We need a crossbar that spaces the two cheeks of a track unit and backs a wear block under the chain. Sixteen a year, in sea water.

x runs from the sprocket's axis to the idler's, heights from the line between them. The cheeks' inner faces are 176 mm apart. At each end they offer M10 screws at x 136 and 206 and an 8 mm dowel at 171, all 92 high. The cheeks are 12 mm thick; the M10 screws are 30 mm long, and the dowels, 20 mm long, are pressed into the bar. The wear block sits on top at height 102, with M6 screws at x 158 and 189 on the track's centreline.

The sprocket has a tip radius of 154 and is 20 thick. The idler's axis is at 315, adjustable by ±5; it has a middle rib of radius 133.5, 24 wide, and treads of radius 121.4 out to 25 from the centreline. Neither may touch.

With half the ballasted robot on one rock, and some shock, the chain presses down 8.5 kN, half at 19 mm each side of the centreline.

Both wheels reach into the space where the bar has to lie, so its middle must be narrow while its ends stay wide enough for two M10 screws. That gives an H shape, laser-cut 1 mm oversize from 20 mm 6061-T6, milled to its outline, then drilled, tapped and reamed in a jig. The laser alone would leave the edges out of square and some tenths of a millimetre out, too rough to space the cheeks or to keep the idler's gap below.

The ends run from x 122 to 220. In the middle, over a width of 36 mm, notches cut the bar back to 143 and 204. At the bar's lower face the sprocket reaches x 130, which leaves 13 mm. The idler's treads reach 225.5, so they clear the ends by 5.5 mm, but by only 0.5 mm with the axle fully slackened. That is the tight spot.

Taken as free at its ends, the bar bends with 4,250 × 69 = 293 N m. The waist is 61 × 20 mm less two M6 holes, so it sees about 90 MPa.

The dowels place the cheeks, and the screws only clamp.

CAD program (CadQuery, mm):

```python
"""Flipper tie. Spaces the cheeks; notches let sprocket and idler pass. y runs across the track from its centreline; z = 0 is the bar's lower face, at height 82."""

import math
import cadquery as cq

PITCH = {3: 0.5, 4: 0.7, 5: 0.8, 6: 1, 8: 1.25, 10: 1.5, 12: 1.75, 16: 2, 20: 2.5}
DOWEL = 8
DOWEL_L = 20
PLATE = 12
SIDE_IN = 88
TIE_SCREWS = (136, 206)
TIE_T = 20
TIE_WAIST = (143, 204)
SLIDE_SCREWS = (158, 189)
DISC_T = 20
SIDES = (-1, 1)


def tapped(work, points, d, grip):
    """Blind tapped holes for screws that enter by grip."""
    depth = math.ceil(2 * (grip + 1.5 * PITCH[d])) / 2
    core = round(d - PITCH[d] + 0.01, 1)
    return work.pushPoints(points).cboreHole(core, d, depth, depth + 2 * PITCH[d])


TIE_DOWEL = sum(TIE_SCREWS) / 2

(x0, x1), (w0, w1), notch = (TIE_SCREWS[0] - 14, TIE_SCREWS[1] + 14), TIE_WAIST, DISC_T / 2 + 8
tie = (
    cq.Workplane("XY")
    .polyline([
        (x0, -SIDE_IN), (x1, -SIDE_IN), (x1, -notch), (w1, -notch), (w1, notch), (x1, notch),
        (x1, SIDE_IN), (x0, SIDE_IN), (x0, notch), (w0, notch), (w0, -notch), (x0, -notch),
    ])
    .close()
    .extrude(TIE_T)
    .edges("|Z")
    .edges(cq.selectors.BoxSelector((w0 - 1, -notch - 1, 0), (w1 + 1, notch + 1, TIE_T)))
    .fillet(7)
)
tie = (
    tie.faces(">Z")
    .workplane(origin=(0, 0, TIE_T))
    .pushPoints([(x, 0) for x in SLIDE_SCREWS])
    .hole(6)
)
for s in SIDES:
    side = cq.Workplane(cq.Plane(origin=(0, s * SIDE_IN, TIE_T / 2), xDir=(1, 0, 0), normal=(0, s, 0)))
    tie = tapped(tie.copyWorkplane(side), [(x, 0) for x in TIE_SCREWS], 10, 18)
    tie = tie.copyWorkplane(side).pushPoints([(TIE_DOWEL, 0)]).hole(DOWEL, DOWEL_L - PLATE)

result = tie
```
